Cables pass through the middle of a robot's hollow joint, and grease must stay out of them. This part lines the way. The robot has three such joints, so we need 180 a year.

Datum is the face of the joint's output. There it has a 150.4 mm bore, and six M5 threads, 11 deep, on a 161 circle. Inward from that face, the part passes through a sleeve of 110 bore, from 20 to 116 mm in, that spins at up to 480 rpm. A shaft seal for 105 mm lies from 160 to 172 mm in; the part may turn in it at 60°/s. On one joint a second seal, for 175 mm, lies from 3 to 18 mm outward of the face, its lip at the near end, and sees 90°/s.

A conduit 63.5 mm across must pass, lying up to 10 mm off centre.

Two seals run on this part, so its surfaces must be hard, smooth and true to the output's bore. I turn it from thick-walled C45 tube, induction harden both tracks, and grind them in one set-up with the pilot that centres it.

The pilot is 150.37 mm across and 10 long. Its groove holds a 2.5 mm O-ring with 2 mm of room, a squeeze of a fifth, which closes the way out through the output's bore. On the joint with the outer seal, grease also stands round the flange's rim, and could creep under the flange and out through the screw holes, which lie outside the O-ring. There the flange's face gets liquid gasket. The tube is 105 outside and 96 inside, so it clears the spinning sleeve by 2.5 mm all round and leaves the conduit ample room. It reaches 184 mm in, 12 past the inner seal.

The flange's rim is the 175 mm track, 16 wide, which covers the outer seal's lip. Screw heads are sunk by 5 mm. A 10 mm radius at the flanged mouth spares the conduit. Zinc covers everything but the ground surfaces.

The model, in build123d:

```python
"""Cable tube."""

import math
from collections import namedtuple
from build123d import *

LEAD_IN = 0.8
PILOT_PLAY = 0.06
PITCH = {3: 0.5, 4: 0.7, 5: 0.8, 6: 1, 8: 1.25, 10: 1.5, 12: 1.75, 16: 2, 20: 2.5, 24: 3}
CLEAR = {3: 3.4, 4: 4.5, 5: 5.5, 6: 6.6, 8: 9, 10: 11, 12: 13.5, 16: 17.5, 20: 22}
DRILL_POINT = 140
Holes = namedtuple("Holes", "plane points d depth kind pitch point", defaults=("through", None, DRILL_POINT))
Seat = namedtuple("Seat", "plane d depth cored kind", defaults=(0, "fit"))
Flat = namedtuple("Flat", "plane corners depth")
Slot = namedtuple("Slot", "plane corners depth")


def polar(r, angle, about=(0, 0)):
    return (about[0] + r * math.cos(math.radians(angle)), about[1] + r * math.sin(math.radians(angle)))


def bolt_circle(d, count, start=0, about=(0, 0)):
    return [polar(d / 2, start + 360 * k / count, about) for k in range(count)]


def level(z, x=0, y=0):
    return Plane((x, y, z), (1, 0, 0), (0, 0, 1))


def groove(r, floor, z0, z1):
    """The corners of a groove in a turned profile that runs from z0 to z1."""
    return [(r, z0), (floor, z0), (floor, z1), (r, z1)]


SLEEVE_D = 150
TUBE_D, TUBE_BORE, TUBE_LENGTH, TUBE_FLANGE, TUBE_FLANGE_D = 105, 96, 184, 16, 175
CARRIER_BORE, TUBE_PILOT = SLEEVE_D + 0.4, 10
TUBE_PILOT_D = CARRIER_BORE - PILOT_PLAY / 2
TUBE_HOLES, TUBE_HEADS_DEEP = bolt_circle(161, 6), 5
CABLE_TUBE = [(TUBE_BORE / 2, TUBE_FLANGE, 10), (TUBE_FLANGE_D / 2, TUBE_FLANGE, -1.5), (TUBE_FLANGE_D / 2, 0, -1), (TUBE_PILOT_D / 2, 0),
              *groove(TUBE_PILOT_D / 2, 73.2, -3.3, -6.7), (TUBE_PILOT_D / 2, -TUBE_PILOT, -1), (TUBE_D / 2, -TUBE_PILOT), (TUBE_D / 2, -TUBE_LENGTH, -1.5),
              (TUBE_BORE / 2, -TUBE_LENGTH, 2)]


def segments(corners, inset=0):
    """An outline as lines (start, end) and arcs (start, end, centre, middle), moved inward by inset."""
    points = [complex(*c[:2]) for c in corners]
    way = 1 if sum((a.conjugate() * b).imag for a, b in zip(points, points[1:] + points[:1])) > 0 else -1
    stops = []
    for k, corner in enumerate(corners):
        before, after = points[k] - points[k - 1], points[(k + 1) % len(points)] - points[k]
        before, after = before / abs(before), after / abs(after)
        turn = math.atan2((after / before).imag, (after / before).real)
        p = points[k] + way * inset * 1j * (before + after) / (1 + math.cos(turn))
        size = corner[2] if len(corner) > 2 else 0
        if size > 0:
            r = max(size - inset * way * math.copysign(1, turn), 0.5)
            reach = r * abs(math.tan(turn / 2))
            centre = p - before * reach + 1j * before * math.copysign(r, turn)
            stops.append((p - before * reach, p + after * reach, centre, centre + r * (p - centre) / abs(p - centre)))
        else:
            stops.append((p + before * size, p - after * size))
    found = [s for stop, following in zip(stops, stops[1:] + stops[:1]) for s in (stop, (stop[1], following[0]))]
    return [[(p.real, p.imag) for p in s] for s in found if abs(s[1] - s[0]) > 1e-6]


def sketch(corners, plane=Plane.XY, inset=0):
    with BuildSketch() as outline:
        with BuildLine():
            for s in segments(corners, inset):
                Line(*s) if len(s) == 2 else ThreePointArc(s[0], s[3], s[1])
        make_face()
    return plane * outline.sketch.face()


def prism(corners, z0, z1, plane=Plane.XY, mode=Mode.ADD):
    return extrude(sketch(corners, plane.offset(z0)), z1 - z0, dir=plane.z_dir, mode=mode)


def spin(profile, plane=Plane.XY, mode=Mode.ADD):
    return revolve(sketch(profile, Plane(plane.origin, plane.x_dir, -plane.y_dir)), Axis(plane.origin, plane.z_dir), mode=mode)


def pilot(h):
    """Diameter and depth of the drill that goes ahead of a tap or reamer."""
    pitch = h.pitch or PITCH.get(h.d)
    return (round(h.d - pitch, 2), h.depth + 2 * pitch) if "tap" in h.kind else (round(h.d, 1) - 0.25,
                                                                                 h.depth + 0.6) if "ream" in h.kind else (h.d, h.depth)


def machine(*features):
    """Takes seats, flats, slots and holes out of the piece that is being built."""
    for f in features:
        if isinstance(f, Seat):
            r, lead = f.d / 2, LEAD_IN * (f.kind in ("fit", "lead-in"))
            spin([(0, 0), (r, 0), *([(r, f.depth - lead)] if lead else []), (r + lead, f.depth), (0, f.depth)], f.plane, Mode.SUBTRACT)
        elif isinstance(f, (Flat, Slot)):
            prism(f.corners, 0, f.depth, f.plane, Mode.SUBTRACT)
        else:
            r, (drill, deep) = f.d / 2, pilot(f)
            point = [(drill / 2, -deep), (0, -deep - drill / 2 / math.tan(math.radians(f.point / 2)))]
            below = {"sink": [(0, -r)], "blind": point, "tap": [(r, -f.depth), (drill / 2, -f.depth), *point], "ream": [(r, -deep), point[1]]}
            tool = spin([(0, 0), (r, 0), *below.get(f.kind, [(r, -f.depth), (0, -f.depth)])], mode=Mode.PRIVATE)
            add([f.plane.location * Pos(*p) * tool for p in f.points], mode=Mode.SUBTRACT)


def turned(profile, *features):
    with BuildPart() as piece:
        spin(profile)
        machine(*features)
    return piece.part


CABLE_TUBE_CUTS = [Holes(level(TUBE_FLANGE), TUBE_HOLES, CLEAR[5], TUBE_FLANGE), Holes(level(TUBE_FLANGE), TUBE_HOLES, 9, TUBE_HEADS_DEEP, "flat")]

result = turned(CABLE_TUBE, *CABLE_TUBE_CUTS)
```
